Under the front of a sealed camera head is a port through which a drying pack is changed each year. This part closes it. The datum is the port's centre.
- Port: 90 × 22, in the flat underside of an aluminium tray.
- Threads: four M4 in the tray, 73 either side, 21 ahead and 17 behind. They run through into the head, so the screws are bedded in sealant.
- Seal: a self-adhesive foam rim along the part's edge and round each screw's washer, 3 wide and 1.5 thick. Washers 1 thick round the screws stop the squeeze at a third. The foam pushes back with about 0.05 MPa and needs at least 25 % everywhere.
- The drying pack, 54 × 18 × 10, comes out with the part.
- Room: the tray's flat ends 32 ahead; a bracket begins 47 behind, and its side arms 39 behind. Heads of the tray's own screws begin 82 either side, 11 ahead.
- Rain and spray from below; bare hands. 200 a year.

A flat plate is enough, but it must not bow between screws that stand 146 apart. The foam loads each long edge with 3 × 0.05 = 0.15 N/mm. Half the plate's width, 27, at 4 thick has a stiffness of I = 144 mm⁴ and bows by 5 × 0.15 × 146⁴ / (384 × 70,000 × 144) = 0.09 mm. The squeeze of 0.5 falls to 0.41, which is 27 %. A 2 mm plate is an eighth as stiff and would let the squeeze fall well below 25 %.

So it is 4 mm 5052-H32, laser cut to 162 × 54 with corners of R6. That puts 8 of metal outside each screw's centre for washer and foam, and stays on the tray's flat, 1 clear of the screw heads at its ends. The four holes are 4.5.

The inner face is left plain, so the drying pack can be stuck to it. The pack goes 2 behind the plate's middle, over the port's centre, and passes through the port with 2 to spare ahead and behind; stuck in the middle, it would rub on the port's front edge. The plate must go back the same way round, as turned about it would put the pack 2 over that edge. Tumbling takes the edges off for bare hands, and powder coating keeps the weather out.

The model, in CadQuery:

```python
"""Chin cover. Under the front of the head; the desiccant comes out with it.

-y is forward. The port's centre lies at x = 0, y = -91, and the inner face is on top, at z = 4.
"""

import cadquery as cq


def grid(us, vs):
    return [(u, v) for u in us for v in vs]


def both(u):
    return (-u, u)


CHIN_COVER_HALF, CHIN_COVER_Y, CHIN_COVER_T, CHIN_SCREWS = 81, (-120, -66), 4, grid(both(73), (-112, -74))
CLEAR = {3: 3.4, 4: 4.5, 5: 5.5, 6: 6.6, 8: 9}

t = CHIN_COVER_T
hole = CLEAR[4]
y0, y1 = CHIN_COVER_Y

plate = (
    cq.Workplane("XY")
    .center(0, (y0 + y1) / 2)
    .rect(2 * CHIN_COVER_HALF, y1 - y0)
    .extrude(t)
    .edges("|Z")
    .fillet(6)
)
screw_holes = cq.Workplane("XY").pushPoints(CHIN_SCREWS).circle(hole / 2).extrude(t)

result = plate.cut(screw_holes)
```
